In each half of a waffle maker, a cover closes the handle's joint side, shuts the end of the heater's space between baking plate and tray, and guides the baking plate's catch. Measured from the middle (x), the heel end (y) and the joint (z), in mm: the plate ends at y 221, its 20 wide ledge at y 223.7; the tray lies at z 13.5 up to y 224; the shell offers screw bosses at (±40, 231), z 6.5, a rib at x 0 ending at z 11.7, a 2.5 mm wall round a hand opening of 92 x 40 at y 262, and a 37 wide wall round the latch's recess, from y 294.3 to the tip. The catch has a 16 wide thumb ridge, its back at y 233, 30 wide wings, and 36 wide stop lugs with their front at y 224; it slides 3 mm toward the handle. Its 5.5 mm coil spring, axis at z 8.7, ends at y 236 and pushes with 5.6 to 10.4 N. Hands and steam touch the cover; 120,000 a year.

The cover sits between a hot plate and the user's fingers, so I use phenolic, which stays hard and insulates. It is compression moulded with a straight pull, and its face is 2.3 mm thick.

An end wall at y 221.5 to 224, with returns at both sides, closes the heater's space, 0.5 mm from the plate and 0.8 mm from the tray. A 24.6 mm wide opening through the face lets in the thumb. Behind the face the wall is open 30.6 mm wide, for the plate's ledge and the catch's wings, and it stops the catch's lugs. The opening's rear edge at y 236 stops the ridge after its 3 mm.

The spring bears on a post 5.5 mm wide and about 3 mm thick. At 10.4 N and a lever of 5.8 mm its root sees about 7 MPa, and its tip stands on the shell's rib. The weak spot is the bridge between the catch's opening and the hand opening, which is only about 3 mm wide.

Screw heads sink into counterbores, with 2.5 mm of material under them.

CAD program (CadQuery, mm):

```python
"""Handle cover."""

from math import cos, pi, radians, sqrt, tan
import cadquery as cq

LENGTH = 299
HALF = 63
FACE = 45.5
WALL = 2.5
DRAFT = 1.5
PLAY = 0.3
GAP_END = 229.5
FORM = [(0, 56, 34.5), (1, 58, 37), (3.5, 60, 37.5), (7, 61, 37), (9, 62.5, 43), (17, HALF, FACE),  # y, half width, height
        *((y, HALF, FACE) for y in (32, 55, 110, 160, 192, 209)), (224, HALF, 38), (243, 62.5, 29), (264, 62, 22.5),
        (281, 56, 19.5), (291.5, 46.5, 18), (297, 35.5, 17), (298.5, 25, 12.5), (LENGTH, 15, 8)]
ARCH = [(0, 0), (0.01, 0.3), (0.03, 0.67), (0.18, 0.95), (0.53, 1), (0.9, 1)]  # in from the side and up, in heights
OVAL = [(1, 0), (1, 0.45), (0.78, 0.92), (0.3, 1)]  # a quarter of the grip opening
GRIP_Y = 262
GRIP_W = 92
GRIP_H = 40
GRIP_FLARE = 6
CLEAR = 3.9
HEAD = 7.2
LATCH_W = 31
NOSE_Y = 296.8
PLATE_L = 180
PLATE_Y = 131
FRONT = PLATE_Y + PLATE_L / 2
FLOAT = 0.2  # the shell's rib stands this far behind the catch's back
CATCH_W = 24
CATCH_Y = FRONT + 3
CATCH_BACK = 11.5
WING = 3
TRAVEL = 3
RIDGE_Y = 9
WAY_R = 4
SPRING_D = 5.5
SPRING_Y = CATCH_Y + RIDGE_Y + TRAVEL
COVER_T = 2.3
COVER_Z = 0.6
COVER_SEAT = 6.5
TRAY_W = 118
TRAY_T = 0.8
TRAY_Z = 13.5
TRAY_BACK = TRAY_Z + TRAY_T
COVER_SCREWS = [(s * 40, 231) for s in (1, -1)]


def block(x, y, w, l, z0, z1, r=0, taper=DRAFT):
    """A block of w x l at z0 that narrows toward z1; a negative taper widens it."""
    height = z1 - z0
    base = cq.Workplane(origin=(x, y, z0))
    if r:
        return base.placeSketch(cq.Sketch().rect(w, l).vertices().fillet(r)).extrude(height, taper=taper)
    slim = 2 * height * tan(radians(taper))
    return base.rect(w, l).workplane(offset=height).rect(w - slim, l - slim).loft(ruled=True)


def pegs(places, d, z0, z1, taper=DRAFT):
    """Round bosses or holes of diameter d at z0 that narrow toward z1."""
    return cq.Workplane(origin=(0, 0, z0)).pushPoints(places).circle(d / 2).extrude(z1 - z0, taper=taper)


def smooth(points):
    """A cubic B-spline with the given control points and evenly spaced knots."""
    poles = [cq.Vector(*p) for p in points]
    spans = len(poles) - 3
    knots = [0] * 3 + list(range(spans + 1)) + [spans] * 3
    through = []  # the curve's points at its knots
    for t in range(spans + 1):
        k = min(t, spans - 1) + 3
        d = poles[k - 3:k + 1]
        for level in (1, 2, 3):
            for j in range(3, level - 1, -1):
                i = j + k - 3
                a = (t - knots[i]) / (knots[i + 4 - level] - knots[i])
                d[j] = d[j - 1] * (1 - a) + d[j] * a
        through.append(d[3])
    tangents = [(poles[1] - poles[0]) * 3, (poles[-1] - poles[-2]) * 3]
    return cq.Edge.makeSpline(through, tangents, parameters=list(range(spans + 1)), scale=False)


def mirrored(right):
    return smooth(right + [(-x, y, z) for x, y, z in reversed(right)])


def arch(y, half, high):
    """The cross-section of a shell."""
    curve = mirrored([(half - u * high, y, v * high) for u, v in ARCH])
    return cq.Wire.assembleEdges([curve, cq.Edge.makeLine(cq.Vector(-half, y, 0), cq.Vector(half, y, 0))])


def body(inset):
    """The room that lies inset inside the shell's outer form."""
    guide, sections = smooth(FORM), []
    fine = [guide.positionAt(k / 1500) for k in range(1501)]
    for k in range(51):
        y = guide.positionAt((1 - cos(pi * k / 50)) / 2).x
        y = inset + y * (1 - 2 * inset / LENGTH)
        near = [(p, sqrt(inset**2 - (p.x - y) ** 2)) for p in fine if abs(p.x - y) < inset]
        half, high = min(p.y - d for p, d in near), min(p.z - d for p, d in near)
        sections.append(arch(y, half, high))
    return cq.Solid.makeLoft(sections)


def grip(grow=0):
    """The flared opening of the loop handle."""
    rings = []
    for z in (-1, FACE):
        g = grow + z * tan(radians(GRIP_FLARE))
        halves = [mirrored([((GRIP_W / 2 + g) * u, GRIP_Y + s * (GRIP_H / 2 + g) * v, z) for u, v in OVAL])
                  for s in (1, -1)]
        rings.append(cq.Wire.assembleEdges(halves))
    return cq.Solid.makeLoft(rings, True)


back = COVER_Z + COVER_T
part = (
    cq.Workplane(origin=(0, GAP_END + 40, COVER_Z))
    .box(2 * HALF, 79, COVER_T, centered=(True, True, False))
    .intersect(body(WALL + PLAY))
)
part = part.union(block(0, FRONT + 7, TRAY_W, 13, COVER_Z, TRAY_Z - TRAY_T, 3))  # end wall, with returns that close the side gaps
part = part.cut(block(0, CATCH_Y + 10, TRAY_W - 2 * COVER_T, 20, back, TRAY_BACK, 1, -DRAFT))

# The spring's post, which stands on a rib of the shell, and the ways for the catch's wings and thumb ridge
part = part.union(block(0, SPRING_Y + 1.5, SPRING_D, 4, back, CATCH_BACK + FLOAT, taper=0.6))
part = part.cut(block(0, CATCH_Y - 2, CATCH_W + 2 * WING + 2 * PLAY, 5, back, TRAY_BACK, taper=-1))
part = part.cut(block(0, SPRING_Y - 10, CATCH_W + 2 * PLAY, 20, 0, TRAY_BACK, WAY_R, -0.6))

part = part.cut(grip(WALL + PLAY))
part = part.cut(block(0, LENGTH, LATCH_W + 8, 2 * (LENGTH - NOSE_Y + WALL + 0.5), 0, TRAY_Z, taper=-DRAFT))

# Screw bosses, with head recesses that widen toward the outside
recess = COVER_SEAT - WALL
part = part.union(pegs(COVER_SCREWS, HEAD + 4, back, COVER_SEAT))
part = part.cut(pegs(COVER_SCREWS, HEAD + 2 * recess * tan(radians(DRAFT)), 0, recess))
part = part.cut(pegs(COVER_SCREWS, CLEAR, 0, TRAY_Z, 0))

result = part
```
